- Base of a hand-operated bench scriber for wafers. Datum: the plate's centre, with y along the cut.
- A steel table sheet, 209 x 209 x 0.5 mm, is bonded on top, centred. Wafers lie on it, so it must stay flat. Two measuring strips, 15 mm wide with their rear edges at y = -44.5, are bonded to the plate through slots in it.
- Two posts stand on that sheet. Each foot is 15 mm deep along y and has two M4 threads, 9 mm deep, opening downward at x = -19 and x = 7. The threads lie at y = 96.5 on one post and y = -96.5 on the other.
- A 1 mm rubber sheet is bonded underneath; nothing hard may reach the bench.
- Load: 50 N along y on either post, 63 mm above its foot.
- Mass allowance 0.8 kg. Bench width 250 mm.
- Hands carry it by the edges; it is wiped with isopropanol.
- 200 a year.

The mass allowance picks the metal. At 210 x 210 x 4 mm, aluminium weighs 21 x 21 x 0.4 x 2.7 = 476 g; steel would be nearly 1.4 kg. I mill it from flat 6061 plate and anodise it.

The posts are held by M4 countersunk screws from below, which keeps the underside flush for the rubber. A 50 N push at 63 mm, levering over half the 15 mm foot, pulls each of two screws with 50 x 63 / 7.5 / 2 = 210 N, which is light for M4. The 9.2 mm countersinks go 2.35 mm deep and leave 1.65 mm of straight 4.5 mm hole, so 4 mm is enough thickness. All four are cut from one side.

The plate is 0.5 mm larger than the table sheet all round. That margin is taken up by a 0.5 mm chamfer on the top edge, where hands hold it. The corners have a 1.5 mm radius.

CAD program (FreeCAD, mm):

```python
"""Base plate."""

import FreeCAD as App
import Part
from FreeCAD import Vector

PLATE, PLATE_T, PLATE_R, PLATE_CHAMFER = 210, 4, 1.5, 0.5
SPAN = 178
UPRIGHT_T = 15
BOLT_XS = (-19, 7)
BOLTS = [(x, side * (SPAN + UPRIGHT_T) / 2) for side in (-1, 1) for x in BOLT_XS]
M4_CLEAR = 4.5
M4_SINK = 9.2

plate = Part.makeBox(PLATE, PLATE, PLATE_T, Vector(-PLATE / 2, -PLATE / 2, 0))
corners = [e for e in plate.Edges if abs(e.CenterOfMass.z - PLATE_T / 2) < 0.01]
plate = plate.makeFillet(PLATE_R, corners)
top_edges = [e for e in plate.Edges if abs(e.CenterOfMass.z - PLATE_T) < 0.01]
plate = plate.makeChamfer(PLATE_CHAMFER, top_edges)

# 90 degree countersinks, open at the underside
sink_depth = (M4_SINK - M4_CLEAR) / 2
for x, y in BOLTS:
    plate = plate.cut(Part.makeCylinder(M4_CLEAR / 2, PLATE_T + 2, Vector(x, y, -1)))
    plate = plate.cut(Part.makeCone(M4_SINK / 2, M4_CLEAR / 2, sink_depth, Vector(x, y, 0)))

result = plate
Part.show(result)
```
